Please design the cover for the service window in the right side of our milling machine's knee. Through this window a fitter reaches the lift screw and the feed belt, so it is opened only for service.

The window is 300 mm long and 136 mm high, with 15 mm corner radii. It lies in a flat, upright iron wall 20 mm thick, which can be drilled and tapped. Around the window the wall is free for 40 mm on every side.

The cover keeps hands out, and chips and splashed coolant off the drive. The room behind it is open below and holds no oil bath, so the joint need not be oil-tight. Nothing rests on the cover. There is no money for press dies. Yearly need: 200.

This cover only has to close a hole, with no oil to hold back and no load to carry. A flat sheet does that without folds, ribs or a gasket. I cut it by laser from 2 mm DC01, which needs no die at 200 a year, and paint it against the coolant.

At 345 x 180 mm it overlaps the window by 22 mm or more all round. That leaves room for the screws: their holes lie 12 mm outside the window's edge and 10 mm inside the sheet's. There are six holes of 6.6 mm for M6 screws, in two rows of three. The middle pair halves the 325 mm between the corner screws, so the long edges stay down on the wall. The corners are rounded by 3 mm, so they do not catch a sleeve. The sheet weighs 3.45 x 1.8 x 0.02 dm x 7.85 = 1 kg, so the fitter can hold it with one hand.

The part in OpenSCAD (millimetres):

```openscad
// Knee side cover.

$fn = 96;
eps = 0.01;

CLEAR = 6.6;  // clearance hole for M6
BELT_COVER_HOLES = [for (v = [-80, 80], u = [-162.5, 0, 162.5]) [u, v]];

wide = 345;
high = 180;
t = 2;
holes = BELT_COVER_HOLES;
r = 3;

// A plate from z = 0 to thick, its upright edges rounded by r.
module block(x, y, thick, r) {
    linear_extrude(thick)
        offset(r)
            square([x - 2 * r, y - 2 * r], center = true);
}

// Clearance holes through a flange from z = 0 to thick.
module drilled(holes, d, thick) {
    for (p = holes)
        translate([p[0], p[1], -eps])
            cylinder(d = d, h = thick + 2 * eps);
}

difference() {
    block(wide, high, t, r);
    drilled(holes, CLEAR, t);
}
```
